This is the front half of the shell round a care robot's pelvis, which people see and touch, and 100 are made a year. From the middle of the hip axis (x left, y back, z up), a beam offers M3 threads at x = ±56, z = 60.5 in its front face at y = -39; inside, a clamp reaches forward to y = -67, and at each side a round drive mount of 55.5 mm radius stands on the hip axis at x = 82 to 90. Inside the shell a neck 80 mm wide joins each mount to the beam, up to z = 67.5, and the drive's body, 54 mm in radius, runs in from the mount to x = 4. The waist's column, 134 mm across, turns above z = 93, the rear half meets this one at y = 0, and crossing thighs come up to a line from x = 20, z = -71 to x = 100, z = -49.

The shape is a bowl with round openings at the sides and deep screw wells, in a hundred copies. The openings are half-rounds in this half, open to its rear edge, so a mould could draw it straight without slides, but for a hundred a year it still wouldn't pay. I print it in PA12 powder and paint it.

The wall is 2.5 mm, stiff enough for a hand's push over this curved form. At the left and right of the top rim the skin slopes in at about 58 degrees, and a room carried straight up past it would leave only about 1 mm. So the room ends 2.5 mm under the top, and a round hole of 132 mm opens it. That leaves a flat rim 3 to 5 mm wide, and the column turns 1 mm above it. The front bulges to y = -81, which clears the clamp inside. The side openings have a radius of 58, so there are 2.5 mm round the drive mounts. Underneath, two slopes follow the thighs' line, and the wall runs along them, so the bottom stays closed as far out as x = 70. Just short of that the wall passes 0.75 mm under the drives, and beyond it the side openings cut through the bottom, because the drives hang as low as the wall there. The round cut alone would thin the wall to a sharp edge there, which a hand can reach. So from x = 70 outward the bottom is cut away straight upward, from the rear edge as far forward as y = -28, which leaves a blunt edge. The top is open for the column.

Two bosses run back from the skin to the beam. The M3 heads sit at the bottom of their wells, 3 mm from the beam, and the long boss isn't squeezed. A gap of 0.6 mm to the rear half hides small errors in printing.

The model, in CadQuery:

```python
"""Front pelvis cover."""

import math
import cadquery as cq

FAR = 600
CLEAR, SINK = 3.4, 6  # M3 screws: hole, and room for the head
GRIP = 3
WALL = 2.5  # hard shells, in soft-touch paint
SEAM = 0.6  # gap between neighbouring shells
PELVIS = [(-70, -34, 34, -14, 14, 2.4), (-66, -58, 58, -32, 32, 2.8), (-56, -82, 82, -50, 50, 3.3), (-38, -91, 91, -67, 66, 3.6), (-10, -94, 94, -78, 75, 3.6), (25, -95, 95, -81, 77, 3.6),
          (62, -98, 98, -77, 75, 3.3), (80, -89, 89, -72, 71, 2.7), (92, -70, 70, -69, 69, 2.1)]


def section(z, x0, x1, y0, y1, n):
    """A rounded outline at height z, between an ellipse and a rectangle."""
    turns = [k * math.pi / 200 for k in range(401)]
    full = lambda v: math.copysign(abs(v) ** (2 / n), v) if abs(v) > 1e-9 else 0
    fine = [cq.Vector((x0 + x1 + (x1 - x0) * full(-math.sin(t))) / 2, (y0 + y1 + (y1 - y0) * full(math.cos(t))) / 2, z) for t in turns]
    run = [0]
    for a, b in zip(fine, fine[1:]):
        run.append(run[-1] + (b - a).Length)
    points = []
    for k in range(24):
        s = run[-1] * k / 24
        i = sum(r <= s for r in run) - 1
        points.append(fine[i] + (fine[i + 1] - fine[i]) * ((s - run[i]) / (run[i + 1] - run[i])))
    return cq.Wire.assembleEdges([cq.Edge.makeSpline(points, periodic=True, parameters=list(range(25)))])


def even(rows, step):
    """Rows at even steps, on curves that pass through the given ones without overshooting."""
    steps = [math.hypot(b[0] - a[0], max(abs(v - u) for u, v in zip(a[1:5], b[1:5]))) for a, b in zip(rows, rows[1:])]
    rates = [[(v - u) / h for u, v in zip(a, b)] for a, b, h in zip(rows, rows[1:], steps)]
    slopes = [rates[0], *([2 * p * q / (p + q) if p * q > 0 else 0 for p, q in zip(a, b)] for a, b in zip(rates, rates[1:])), rates[-1]]
    out, count = [], max(round(sum(steps) / step), 8)
    for i in range(count):
        s, k = i * sum(steps) / (count - 1), 0
        while k < len(steps) - 1 and s > steps[k]:
            s, k = s - steps[k], k + 1
        t, h = s / steps[k], steps[k]
        out.append([(1 + 2 * t) * (1 - t) ** 2 * a + t * (1 - t) ** 2 * h * p + t * t * (3 - 2 * t) * b + t * t * (t - 1) * h * q for a, b, p, q in zip(rows[k], rows[k + 1], slopes[k], slopes[k + 1])])
    return out


def skin(rows, wall=0.0, step=20):
    """The solid through the rows; with a wall, the closed room inside it."""
    rows = even(rows, step)
    if wall:
        near = [(rows[max(k - 1, 0)], rows[min(k + 1, len(rows) - 1)]) for k in range(len(rows))]
        lean = [[math.atan2((b[i] - a[i]) * (-1) ** i, b[0] - a[0]) for i in range(1, 5)] for a, b in near]
        rise = [sum(math.sin(v) for v in four) / 4 * wall for four in lean]
        rows = [[r[0] + up, *(r[i] - (-1) ** i * (wall / math.cos(v) - up * math.tan(v)) for i, v in enumerate(four, 1)), r[5]] if max(map(abs, four)) < 1.2 else
                [r[0] + up, *(r[i] - (-1) ** i * wall * math.cos(v) for i, v in enumerate(four, 1)), r[5]] for r, four, up in zip(rows, lean, rise)]
        rows[0][0] += wall - rise[0]
        rows[-1][0] -= wall + rise[-1]
    return cq.Workplane(obj=cq.Solid.makeLoft([section(*r) for r in rows]))


HIP_RING = 108 / 2 + 1.5  # radius of the ring that a link holds the hip actuator by
PELVIS_HALF = 82  # inner faces of the side plates
BEAM_LOW, BEAM_TOP, BEAM_HALF = 55, 66, 39
BEAM_Z = (BEAM_LOW + BEAM_TOP) / 2


def crotch(wall):
    """The thighs come up here when the legs cross."""
    return (
        cq.Workplane("XZ")
        .polyline([(x, z + wall) for x, z in ((20, -71), (100, -80), (100, -49))])
        .close()
        .extrude(FAR, both=True)
        .mirror("YZ", union=True)
    )


def rounds(d, start, end):
    """Cylinders along the cover's screws, from start to end in front of the beam."""
    return (
        cq.Workplane("XZ", origin=(0, -BEAM_HALF - start, BEAM_Z))
        .pushPoints([(-56, 0), (56, 0)])
        .circle(d / 2)
        .extrude(end - start)
    )


# the room leaves a boss for each screw, with its hole and a well for the head
room = skin(PELVIS, WALL).cut(crotch(WALL)).cut(rounds(SINK + 3.6, 0, 120))

hip = cq.Workplane("YZ", origin=(PELVIS_HALF - 12, 0, 0)).circle(HIP_RING + 2.5).extrude(42)
# where the round cut would leave a sharp edge
corner = cq.Workplane("XY").box(FAR - 70, 56, FAR, centered=(False, True, False)).translate((70, 0, -FAR))

cover = (
    skin(PELVIS)
    .cut(crotch(0))
    # the open top; the room ends a wall under the rim, where the skin slopes in
    .cut(cq.Workplane("XY", origin=(0, 0, 80)).circle(132 / 2).extrude(20))
    .cut(room)
    .cut(rounds(CLEAR, -1, GRIP + 1))
    .cut(rounds(SINK + 0.4, GRIP, 120))
    .cut(hip)
    .cut(hip.mirror("YZ"))
    .cut(corner)
    .cut(corner.mirror("YZ"))
)

# the front shell
rear = cq.Workplane("XY").box(2 * FAR, FAR, 2 * FAR, centered=(True, False, True)).translate((0, -SEAM / 2, 0))
cover = cover.cut(rear)

result = cover
```
